Small gear motors drive surgical tools through a removable barrier. This part takes the turn from a motor's shaft to the barrier's driven piece, which is taken off and put back for every operation. The end left bare is then wiped with disinfectant.

Datum: the outer face of the motors' mounting plate.

- Shaft: 4 mm, ending 10 mm out, with a flat 1.5 mm from its axis from 1 mm outward.
- A second plate, fitted afterwards, covers 0 to 48 mm and has a 10.2 mm hole round this part.
- The driven piece is 10 mm across. It starts at 48.1 mm with a cross slot 3.06 mm wide and 1.5 mm deep, and is pressed on by about 2 N. It may arrive at any angle and must drop in as the motor turns.
- Torque 0.25 N m, 0.4 peak, at 400 rpm, both ways.
- 400 a year.

The drive has to part and meet again without tools, so the outer end is a plain tongue, 3 mm wide and 1.5 mm high, across the full diameter. It has 0.03 mm of play on each side in the slot, and 0.5 mm chamfers at its ends.

The body is 10 mm across and 49 mm long. It runs through the second plate with 0.1 mm all round, so the hole also guides the long free end. It starts 0.5 mm off the mounting plate and doesn't rub.

A 4.02 mm bore, 10 mm deep, takes the shaft. An M3 set screw, 5 mm from the mounting plate, bears on the flat and carries torque both ways; it is tightened before the second plate goes on.

Stainless 303 cuts freely and stands wiping with disinfectant. At 400 a year it is a bar job: turn, bore, mill the tongue, tap.

The model, in build123d:

```python
"""Motor coupling. z runs outward along the motor's axis; the mounting plate's outer face is at z = 18."""

from build123d import *

X = Vector(1, 0, 0)
Z = Vector(0, 0, 1)
CUT = Mode.SUBTRACT
FACE_Z = 66
TONGUE_W = 3
TONGUE_H = 1.5
SET_SCREW_Z = 23
MOTOR_COUPLING_PROFILE = [(2.01, 18.5), (5, 18.5), (5, FACE_Z + 1), (4.5, FACE_Z + TONGUE_H), (0, FACE_Z + TONGUE_H), (0, 29.5), (1.9, 29.5), (1.9, 28.5), (2.01, 28.5)]


def outline(points, plane=Plane.XY):
    """A closed sketch through (x, y) or (x, y, corner radius)."""
    with BuildSketch() as sketch:
        with BuildLine():
            Polyline(*(p[:2] for p in points), close=True)
        make_face()
        for p in points:
            if len(p) > 2:
                fillet(sketch.vertices().sort_by_distance((*p[:2], 0))[0], p[2])
    return plane * sketch.sketch


def rounded(x0, x1, y0, y1, r=0):
    return [(*p, r) if r else p for p in ((x0, y0), (x1, y0), (x1, y1), (x0, y1))]


def plan(points, z0, z1, mode=Mode.ADD):
    """An outline in x, y, extruded from z0 to z1."""
    extrude(outline(points, Plane.XY.offset(z0)), z1 - z0, Z, mode=mode)


def turned(points, mode=Mode.ADD):
    """An outline in r, z, revolved about z."""
    revolve(outline(points, Plane.XZ), Axis.Z, mode=mode)


def boss(points, way, d, length, mode=Mode.ADD):
    with Locations(*(Plane(Vector(p), z_dir=way) for p in points)):
        Cylinder(d / 2, length, align=(Align.CENTER, Align.CENTER, Align.MIN), mode=mode)


def drilled(points, way, d, depth):
    boss(points, way, d, depth, CUT)


def tongue(z):
    for s in (-1, 1):
        plan(rounded(-8, 8, s * TONGUE_W / 2, s * 8), z, z + TONGUE_H, CUT)


with BuildPart() as coupling:
    turned(MOTOR_COUPLING_PROFILE)
    tongue(FACE_Z)
    drilled([(5, 0, SET_SCREW_Z)], -X, 3, 5)

result = coupling.part
```
